Design the piston of a double-acting air cylinder: bore 38.1 mm, stroke 12.7 mm, 25 mm between the two stop floors.

It carries three rings:
- a magnet, 37 x 31.75 x 2.8 mm;
- a two-way seal for a groove 2.5 mm wide on a 31.75 mm root;
- a wear ring, 37.96 x 35 x 2.6 mm, as far to the rear as possible.

The 15.875 mm rod enters from the front. Its shoulder sits 2.2 mm behind the front stop plane, followed by a 7/16-20 stud 15 mm long with a 2.5 mm undercut.

A 19.1 mm bushing stands 0.65 mm proud of the front floor. The rear floor has an 18 mm hole, 5.5 mm deep, and is flat only outside 24 mm. An air notch 3.2 mm wide crosses each floor.

Air pushes with up to 1,573 N; a stop blow reaches 9 kN. We build 5,000 cylinders a year, each with one piston.

The stroke leaves 25 − 12.7 = 12.3 mm between the stop faces. Grooves of 3, 2.5 and 2.8 mm take 8.3 mm of it, which leaves 1 mm for each of four lands. The part is turned from 6061-T6 bar, with rim, grooves, rod seat and thread cut in one chucking so that they run true.

Lands this thin shouldn't take the blow. The two outer ones are set back 0.2 mm, and the solid core inside 32 mm strikes instead: 9 kN on 340 mm² is 26 MPa. The rim is 37.4 mm across, so the wear ring stands 0.28 mm above it.

In front, a dish 24 mm wide and 1 mm deep clears the bushing by 0.35 mm. Behind, a 16 mm hub uses the cover's hole to add 5 mm of thread. Two 3 mm holes in the back take a pin spanner for screwing the piston to the rod.

The model, in OpenSCAD:

```openscad
// Piston. The front face is z = 0.

$fn = 96;

STROKE = 12.7;
ROD_D = 15.875;  // 5/8 in
LEAD = 0.3;  // lead-in of pilots and seats
RELIEF_D = 24;  // dish in the rear cover and in the piston's front; the stop rings lie outside it
TUBE_SHOWN = 20;  // between the covers
SEAT_DEPTH = 2.5;
PISTON_D = 37.4;  // the wear ring keeps the lands clear of the bore
PISTON_L = TUBE_SHOWN + 2 * SEAT_DEPTH - STROKE;  // between its stop faces
STOP_D = 32;  // the solid core meets the covers, the thin lands don't
STOP_H = 0.2;
HUB_D = 16;  // lengthens the rod's thread behind the piston
HUB_H = 5;
MAGNET_GROOVE_W = 3;
SEAL_GROOVE_W = 2.5;
WEAR_GROOVE_W = 2.8;
ROOT_D = 31.75;  // under magnet and seal
WEAR_ROOT_D = 35;
LAND = (PISTON_L - MAGNET_GROOVE_W - SEAL_GROOVE_W - WEAR_GROOVE_W) / 4;
MAGNET_Z = LAND + MAGNET_GROOVE_W / 2;
SEAL_Z = 2 * LAND + MAGNET_GROOVE_W + SEAL_GROOVE_W / 2;
WEAR_Z = PISTON_L - LAND - WEAR_GROOVE_W / 2;
PISTON_GROOVES = [
    [MAGNET_Z, MAGNET_GROOVE_W, ROOT_D],
    [SEAL_Z, SEAL_GROOVE_W, ROOT_D],
    [WEAR_Z, WEAR_GROOVE_W, WEAR_ROOT_D]
];
DISH_DEPTH = 1;  // clears the bushing's end
ROD_SEAT_D = ROD_D + 0.05;  // centres the rod, with room for the thread locker
ROD_SEAT_DEPTH = 2.2;
SPANNER_D = 3;  // two holes for a pin spanner
SPANNER_DEPTH = 3;
SPANNER_SPAN = 20;
STUD_D = 11.11;
SPANNER_HOLES = [for (side = [1, -1]) [side * SPANNER_SPAN / 2, 0]];
eps = 0.01;

rim = PISTON_D / 2;
seat = ROD_SEAT_D / 2;
thread = STUD_D / 2;
stop = STOP_D / 2;
hub = HUB_D / 2;
back = PISTON_L - STOP_H;
top = PISTON_L + HUB_H;

// Length of a drill's cone.
function point_length(d, angle) = d / 2 / tan(angle / 2);

// What a drill takes out below z = 0, with its cone.
module blind_hole(d, depth, angle) {
    rotate_extrude()
        polygon([
            [0, eps], [0, -depth - point_length(d, angle)],
            [d / 2, -depth], [d / 2, eps]
        ]);
}

// A half section from (radius, height) corners, to be revolved about z.
module section() {
    difference() {
        polygon([
            [RELIEF_D / 2, 0], [stop, 0], [stop + STOP_H, STOP_H],
            [rim - LEAD, STOP_H], [rim, STOP_H + LEAD],
            [rim, back - LEAD], [rim - LEAD, back],
            [stop + STOP_H, back], [stop, PISTON_L],
            [hub, PISTON_L], [hub, top - LEAD], [hub - LEAD, top],
            [thread, top], [thread, ROD_SEAT_DEPTH + LEAD],
            [thread + LEAD, ROD_SEAT_DEPTH], [seat, ROD_SEAT_DEPTH],
            [seat, DISH_DEPTH + LEAD], [seat + LEAD, DISH_DEPTH],
            [RELIEF_D / 2, DISH_DEPTH]
        ]);
        for (groove = PISTON_GROOVES) {
            middle = groove[0];
            width = groove[1];
            root = groove[2];
            translate([root / 2, middle - width / 2])
                square([rim - root / 2 + eps, width]);
        }
    }
}

module piston() {
    difference() {
        rotate_extrude() section();
        for (p = SPANNER_HOLES)
            translate([p[0], p[1], PISTON_L])
                blind_hole(SPANNER_D, SPANNER_DEPTH, 118);
    }
}

piston();
```
